Where the leads leave a sealed outdoor motor, they need a housing for two panel sockets. It stands on a flat pad 40 mm wide, over a window of 44 x 26 mm, and is held by two M4 x 40 screws into threads 9 mm deep, 30 mm either side of the window's centre. A gasket 0.8 mm thick when squeezed lies between. Both sockets face sideways, across the pad. One has an M20 x 1.5 stud and a hexagon 24 across flats, the other an M16 x 1.5 stud and a 20 mm head, and both studs are 6 mm long. Ten or so leads must bend from the window to the sockets. Mud, hosing and pulled cables are normal. 400 a year.

The sockets screw straight into the wall, so that wall needs real thread depth. At 5 mm it gives about three turns of the 1.5 mm pitch, which folded sheet could not. I mill the box from 6061 flat bar, since 400 a year doesn't justify a casting pattern.

Side by side, the sockets' heads need about 24 mm between centres at the hexagon's corners. I set them 25.5 mm apart, 17 mm above the open face.

The outside is 68 x 40 x 32 mm. The width matches the pad, and at 32 mm high the M4 x 40 screws reach about 7 mm into the housing. The cavity is 52 x 30 mm and 29 mm deep, wider than the window so that leads can turn, and leaves a 3 mm roof. The end walls are 8 mm thick because the screws pass through them. A 4.5 mm corner radius lets a stiff cutter reach the bottom.

The model, in FreeCAD:

```python
"""Terminal box."""

import FreeCAD as App
import Part
from FreeCAD import Vector

SIDES = (-1, 1)
CLEAR = {3: 3.4, 4: 4.5, 5: 5.5, 6: 6.6, 8: 9, 10: 11}  # clearance holes
PAD_WS = (24, 40)
TERMINAL_BOX = (68, PAD_WS[1], 32)
TERMINAL_ROOM = (52, 30, 29)
TERMINAL_CORNER = 4.5
TERMINAL_SCREW_AT = 30
SOCKET_H = 17
MOTOR_SOCKET = (11.5, 20, 6)
BRAKE_SOCKET = (-14, 16, 6)


def terminal_wall(x):
    """A place on the outside of the terminal box's socket wall."""
    return Vector(x, -TERMINAL_BOX[1] / 2, SOCKET_H)


TERMINAL_WALL = (TERMINAL_BOX[1] - TERMINAL_ROOM[1]) / 2
TERMINAL_SCREWS = [(s * TERMINAL_SCREW_AT, 0) for s in SIDES]

box = Part.makeBox(*TERMINAL_BOX, Vector(-TERMINAL_BOX[0] / 2, -TERMINAL_BOX[1] / 2, 0))
room = Part.makeBox(*TERMINAL_ROOM, Vector(-TERMINAL_ROOM[0] / 2, -TERMINAL_ROOM[1] / 2, 0))
room = room.makeFillet(TERMINAL_CORNER, [e for e in room.Edges if e.BoundBox.ZLength > 1])
box = box.cut(room)
for x, y in TERMINAL_SCREWS:
    box = box.cut(Part.makeCylinder(CLEAR[4] / 2, TERMINAL_BOX[2], Vector(x, y, 0)))
for x, d, _ in (MOTOR_SOCKET, BRAKE_SOCKET):  # M20 x 1.5 and M16 x 1.5
    box = box.cut(Part.makeCylinder(d / 2, TERMINAL_WALL + 1, terminal_wall(x), Vector(0, 1, 0)))

result = box.removeSplitter()
Part.show(result)
```
